A toothed pulley in the robot's wrist drive is open at its front so that the belt can slip on. Close that side, and hold the pulley on its shaft with the same part. The pulley's front face is the datum. It is 39.3 mm across the teeth, with an 8 mm bore, and the shaft ends 0.5 mm below the face with an M3 thread in its centre. The belt's back runs at a diameter of 41.8 mm, and its edge lies 0.7 mm behind the face. A fixed cover is 5 mm in front of the face. A button-head M3 screw, 1.65 mm high, is available. The pulley turns at up to 2,500 rpm and reverses. The belt only brushes the side lightly. 400 a year.

A plain disc does both jobs: its rim guides the belt and its centre passes the screw's clamping force to the pulley. I cut it by laser from 1.5 mm DC01 and zinc-plate it, as there is nothing to turn or bend.

The diameter is 44 mm, so the rim stands 1.1 mm above the belt's back and the belt cannot climb over it. The centre hole is 3.4 mm for the M3 screw.

Disc and screw head together take 3.15 mm, which leaves 1.85 mm under the cover. Because the shaft ends below the pulley's face, the disc bears on the pulley and not on the shaft. It needs no key hole of its own: it turns with the pulley by the clamping.

The model, in build123d:

```python
"""J5 reducer pulley flange."""

import math
from types import SimpleNamespace as Sizes
from build123d import *

FRAME_40 = Sizes(side=40, long=96, flange=6, corner=26.5, cap=(38, 18), pilot=30, bolts=(46, 2, 4), shaft=8, reach=25, collar=3, key=(3, 1.2), end=3, plugs="side", block=(-14.5, 8, 24, 12))
HTD_3M = Sizes(pitch=3, line=0.38, root=0.91, deep=1.28, flank=7, tip=0.3, back=1.2)
WASHER = 1.5
PULLEY_FLANGE = 2.5
BELT_PLAY = 1.4


def belt_stage(form, small, large, length, wide, motor):
    """Sizes of a belt stage; the belt's pitch length gives the distance between the shafts."""
    a, b = (teeth * form.pitch / math.pi for teeth in (small, large))
    free = length - math.pi * (a + b) / 2
    return Sizes(form=form, small=small, large=large, length=length, wide=wide, face=wide + BELT_PLAY, motor=motor,
                 centres=round((free + math.sqrt(free * free - 2 * (b - a) ** 2)) / 4, 1))


J5_BELT = belt_stage(HTD_3M, 24, 42, 312, 6, FRAME_40)


def pulley_sizes(stage, teeth, long, hub, bore, key=None, end=None, bolts=None):
    tip = round(teeth * stage.form.pitch / math.pi - 2 * stage.form.line, 2)
    return Sizes(form=stage.form, teeth=teeth, tip=tip, flange=round(tip + 2 * PULLEY_FLANGE), face=stage.face, long=long, hub=hub, bore=bore, key=key, end=end, bolts=bolts)


J5_LARGE = pulley_sizes(J5_BELT, J5_BELT.large, 10, None, 8, (3, 1.2), 3)
CLEAR = {2.5: 2.9, 3: 3.4, 4: 4.5, 5: 5.5, 6: 6.6}


def flat(outline, thick, holes=(), d=0):
    """A blank of that outline with round holes."""
    with BuildPart() as part:
        with BuildSketch():
            add(outline)
            if holes:
                with Locations(*(tuple(hole[:2]) for hole in holes)):
                    Circle(d / 2, mode=Mode.SUBTRACT)
        extrude(amount=thick)
    return part.part


p = J5_LARGE

result = flat(Circle(p.flange / 2), WASHER, [(0, 0)], CLEAR[p.end])
```
